For one corner of a bed frame, which must hang on its bed end without tools.

- Datum: the post's centre line, at the height of the frame tube's centre. "Out" is lengthwise, away from the bed's middle.
- Two studs on the post, 11.5 mm thick: one 3 mm in and 60 mm below, the other 3 mm out and 10 mm below. Between their seat and their 20 mm heads there is 8 mm.
- The frame tube, 40 mm high with 28 mm of flat, ends 25 mm short of the centre line. This part is fixed to its outer side.
- The bed end comes on lengthwise, then the frame is lowered.
- An M6 safety screw, held in this part 42 mm below the datum, enters an 8 mm hole in the post.
- Load: 1,500 N down.
- 8,000 a year.

The bed end arrives lengthwise and the load then hangs, so each stud needs an entry followed by a drop. I laser cut the plate from 6 mm S355, which leaves 2 mm of side play under the stud heads.

The upper slot opens outward through a 12 mm mouth, then rises 11 mm to its seat. The lower stud passes under a lip and rises into its own slot. Inside that slot a toe runs down to 85 mm below the datum, so the stud meets it and stops where both slots line up. All slots are 12 mm wide for the 11.5 mm studs.

There is 19 mm of steel above the upper seat. Even if one stud carries everything, it bears with 1,500 / (11.5 x 6) = 22 MPa. The plate laps the frame tube by 50 mm for its weld. The M6 hole is tapped between the slots, and with its screw in, the frame can't lift off.

The model, in FreeCAD:

```python
"""Hook plate. Drawn about the post's centre at the height of the frame's; two slots drop over the studs."""

import math

import FreeCAD as App
import Part
from FreeCAD import Vector

STUD_AT = ((-3, 340), (3, 390))  # outward from the post's centre, and height: staggered, so that an end hooks on by one face only
STUD_D = 12
HOOK_T = 6
LOCK_Z = 358
LOCK_THREAD = 6
FRAME = (30, 40, 3)
FRAME_Z = 400
HOOK_BACK, HOOK_TIP, HOOK_DROP, HOOK_BRIDGE = 75, 20, 11, 19

(low_x, low), (high_x, high) = slots = [(x, z - FRAME_Z) for x, z in STUD_AT]
r, top, heel = STUD_D / 2, high + STUD_D / 2 + HOOK_BRIDGE, FRAME[1] / 2 - 2 * FRAME[2]
lips, toe = [z - HOOK_DROP + r for _, z in slots], low - HOOK_DROP - r - 8
seat = high - HOOK_DROP


def is_rounded(edge):
    """The outer corners, the toe and the lips of the slots."""
    c = edge.CenterOfMass
    return (
        abs(c.x) > 2 * r
        or abs(c.y - toe) < 0.01
        or (c.x > 0 and any(abs(c.y - z) < 0.01 for z in lips))
    )


diagonal = r * math.sqrt(0.5)
outline = Part.Wire([
    Part.makePolygon([
        Vector(-HOOK_BACK, top),
        Vector(-HOOK_BACK, -heel),
        Vector(-42, -heel),
        Vector(-28, toe),
        Vector(low_x - r, toe),
        Vector(low_x - r, low),
    ]),
    # lower slot, open at the bottom
    Part.Arc(Vector(low_x - r, low), Vector(low_x, low + r), Vector(low_x + r, low)).toShape(),
    Part.makePolygon([
        Vector(low_x + r, low),
        Vector(low_x + r, lips[0]),
        Vector(HOOK_TIP, lips[0]),
        Vector(HOOK_TIP, seat - r),
        Vector(high_x, seat - r),
    ]),
    # upper slot, open at the tip
    Part.Arc(
        Vector(high_x, seat - r),
        Vector(high_x - diagonal, seat - diagonal),
        Vector(high_x - r, seat),
    ).toShape(),
    Part.makePolygon([Vector(high_x - r, seat), Vector(high_x - r, high)]),
    Part.Arc(Vector(high_x - r, high), Vector(high_x, high + r), Vector(high_x + r, high)).toShape(),
    Part.makePolygon([
        Vector(high_x + r, high),
        Vector(high_x + r, lips[1]),
        Vector(HOOK_TIP, lips[1]),
        Vector(HOOK_TIP, top),
        Vector(-HOOK_BACK, top),
    ]),
])
outline.translate(Vector(0, 0, -HOOK_T / 2))

plate = Part.Face(outline).extrude(Vector(0, 0, HOOK_T))
upright = [e for e in plate.Edges if abs(e.CenterOfMass.z) < 0.01]
plate = plate.makeFillet(3, [e for e in upright if is_rounded(e)])

lock_hole = Part.makeCylinder(LOCK_THREAD / 2, HOOK_T, Vector(0, LOCK_Z - FRAME_Z, -HOOK_T / 2))
result = plate.cut(lock_hole)
Part.show(result)
```
